At the tail of a small quadcopter, between two 2 mm plates 20 mm apart, this part holds a video antenna so that it survives crashes, and takes the knocks when the aircraft lands tail first. With the origin on the lower plate midway between two standoffs of 3.5 mm diameter at x = ±9.25, and y to the rear, the plates end at y = 3.2 and a transmitter at y = -4; the 4 g antenna's 4 mm stem has its foot at y = 3, 10.5 mm up, and points to the rear at 40° above level, with a thin lead from its foot that ends in a plug of 2.6 mm. Two battery leads cross the standoffs' line more than 17 mm up, some pilots add two whip aerials up to 2 mm thick, and 1,000 are needed a year. The guards under the rear motors reach 3.5 mm below the origin and back to y = 16, and the rear propellers sweep back to y = 47, 17.5 mm up.

The antenna has to bend away in a crash and come back, which suits a one-piece TPU moulding. The tool opens along the antenna, so its tube and the aerials' tubes come straight out. The standoff holes run at another angle and are drilled afterwards.

Two sleeves with 3.7 mm holes slip over the standoffs. They are 20.2 mm tall, so the upper plate nips them by 0.2 mm. A web 4 mm thick joins them and stops at 14.5 mm, under the battery leads.

The stem's tube has a 3.85 mm bore, 14 mm deep, and stretches round the 4 mm stem. The stem stands on a 1.5 mm floor, with a 3 mm hole that gives enough to let the plug through. Two tubes with 2 mm bores beside it take the whip aerials.

Two skids, 4.8 mm wide, run 22 mm back from the standoffs, well past the plates, and fall from 10 to 2.6 mm in height. Once the tail is more than about 6° low, they meet the ground before the plates' edges do. On flat ground, though, the motors' guards touch first until the tail is about 30° low, and the propellers from about 35°. The skids take the first knock only between the two, so the part as drawn misses the need to take the knocks of a tail-first landing. Behind the plates, from y = 3.7, the skids must reach down to 3 mm below the origin. They then land first from about 5° to about 39°, the aircraft still stands on its guards, and the tool still opens along the antenna. Steeper than that, the propellers would still strike first unless the skids ran back to y = 47.

CAD program (FreeCAD, mm):

```python
"""Tail mount. Stands on the bottom plate, with the origin between the tail standoffs."""

import math
import FreeCAD as App
import Part
from FreeCAD import Vector

PLATE = 2
STANDOFF_D, STANDOFF_LENGTH = 3.5, 20
Z_BOTTOM = 1.5
Z_DECK = Z_BOTTOM + PLATE
TAIL_POST = (9.25, 44.5)
DRAFT = 0.5
SLEEVE_D = 6.4
SLEEVE_CLEAR, SLEEVE_HIGH = STANDOFF_D + 0.2, STANDOFF_LENGTH + 0.2  # the tail's long sleeves slip on, and the top plate nips them
ANTENNA_RISE = 40
ANTENNA_FOOT = (47.5, 14)
ANTENNA_STEM = 4
ANTENNA_GRIP, ANTENNA_TUBE_D = 14, 7
ANTENNA_BORE, ANTENNA_FLOOR, ANTENNA_LEAD_HOLE = ANTENNA_STEM - 0.15, 1.5, 3  # the tube stretches round the stem, which stands on its floor; lead and plug pass through
AERIAL_X, AERIAL_TUBE_D, AERIAL_BORE, AERIAL_LENGTH = 5.2, 3.8, 2, 11
TAIL_WEB = (46, 50, 18)
SKID_FROM, SKID_TO, SKID_END, SKID_HIGH = 8, 12.8, 66.5, (2.6, 10)


x, y = TAIL_POST
front, back, high = TAIL_WEB
rise = math.radians(ANTENNA_RISE)
stem = Vector(0, math.cos(rise), math.sin(rise))


def on_stem(along, across=0):
    """A point at a distance along the antenna from its foot, and across it in x."""
    return Vector(across, ANTENNA_FOOT[0] - y, ANTENNA_FOOT[1] - Z_DECK) + stem * along


def tube(diameter, length, start, across=0):
    """A drafted tube along the antenna, still without its bore."""
    radius = diameter / 2
    top = radius - length * math.tan(math.radians(DRAFT))
    return Part.makeCone(radius, top, length, on_stem(start, across), stem)


solids = [Part.makeCylinder(SLEEVE_D / 2, SLEEVE_HIGH, Vector(side, 0, 0)) for side in (x, -x)]
solids.append(Part.makeBox(2 * x, back - front, high - Z_DECK, Vector(-x, front - y, 0)))

end = SKID_END - y
for side in (SKID_FROM, -SKID_TO):
    outline = Part.makePolygon([
        Vector(side, 0, 0),
        Vector(side, end, 0),
        Vector(side, end, SKID_HIGH[0]),
        Vector(side, 0, SKID_HIGH[1]),
        Vector(side, 0, 0),
    ])
    skid = Part.Face(outline).extrude(Vector(SKID_TO - SKID_FROM, 0, 0))
    corner = Vector(side + (SKID_TO - SKID_FROM) / 2, end, SKID_HIGH[0])
    solids.append(skid.makeFillet(1.2, [e for e in skid.Edges if e.CenterOfMass.distanceToPoint(corner) < 0.01]))

solids.append(tube(ANTENNA_TUBE_D, ANTENNA_FLOOR + ANTENNA_GRIP, -ANTENNA_FLOOR))
for side in (AERIAL_X, -AERIAL_X):  # tubes for a receiver's two whip aerials
    solids.append(tube(AERIAL_TUBE_D, AERIAL_LENGTH - 1, 1, side))

mount = solids[0].multiFuse(solids[1:]).removeSplitter()

holes = [
    Part.makeCylinder(ANTENNA_LEAD_HOLE / 2, 2 * ANTENNA_GRIP, on_stem(-ANTENNA_GRIP), stem),
    Part.makeCylinder(ANTENNA_BORE / 2, ANTENNA_GRIP + 1, on_stem(0), stem),
]
for side in (AERIAL_X, -AERIAL_X):
    holes.append(Part.makeCylinder(AERIAL_BORE / 2, AERIAL_LENGTH + 3, on_stem(-3, side), stem))
for side in (x, -x):
    holes.append(Part.makeCylinder(SLEEVE_CLEAR / 2, SLEEVE_HIGH + 2, Vector(side, 0, -1)))
for hole in holes:
    mount = mount.cut(hole)

result = mount.removeSplitter()
Part.show(result)
```
